- Innermost layer of a transformer coil: it insulates the 231 V foil winding from the earthed core limb and backs the foil against inward force in a short circuit.
- Datum: the limb's axis. The shapes are ovals: two half rounds with centres 36 mm apart along x.
- The finished coil is lowered over the banded limb, which fits within an oval of 78 mm radius. Leave 3 mm all round for this. On the -x side the limb's flat face is only 88.5 mm from the axis.
- Wedges 60 mm wide then centre the coil, one of them on the -x side.
- The foil's first turn has an inside radius of 83 mm. The coil is 410 mm high.
- At -x, a copper bar, 30 mm wide and 6 mm thick, stands between this layer and the foil, full height. It must not make the foil bulge.
- Oil up to 100 °C.
- Output: 1,800 a year.

Between the limb's 78 mm and the foil's 83 mm there are 5 mm, of which 3 mm must stay free for lowering the coil. That leaves a thin tube. Paper wound on a mandrel gives an insulating wall of 1.9 mm without a seam, from 81 to 82.9 mm radius. The last 0.1 mm is for the bond to the foil. The tube is 410 mm high, so it covers the coil's full height.

The copper bar decides the shape. On a plain oval it would push the foil out by 6 mm. The tube is therefore flattened on that side: its inner face is 92 mm from the axis instead of 99. The bar lies in this hollow and its outer face just meets the foil's round, so the turns stay smooth.

The limb's flat face leaves room for this, with 3.5 mm still free. The flat is about 61 mm wide, so the 60 mm wedge behind the bar bears across its whole width. Rounded corners lead the paper into the flat without a crease.

The part in build123d (millimetres):

```python
"""Limb wrap. Flattened on the -x side, where the copper bar stands."""

from build123d import *

OVAL = 36  # limbs and coils are two half rounds, so far apart; radii count from their centres
COIL_H = 410
WRAP_R = (81, 82.9)
WRAP_FLAT = 74


def winding(turn, radii, height):
    inside, outside = (turn(radius) for radius in radii)
    with BuildPart() as part:
        with BuildSketch():
            add(outside)
            add(inside, mode=Mode.SUBTRACT)
        extrude(amount=height)
    return part.part


def flattened(radius):
    with BuildSketch() as sketch:
        SlotCenterToCenter(OVAL, 2 * radius)
        with Locations((WRAP_R[0] - radius - WRAP_FLAT - OVAL / 2, 0)):
            Rectangle(radius, 2 * radius, align=(Align.MAX, Align.CENTER), mode=Mode.SUBTRACT)
        fillet(sketch.vertices().group_by(Axis.X)[0], radius - WRAP_R[0] + 10)
    return sketch.sketch

result = winding(flattened, WRAP_R, COIL_H)
```
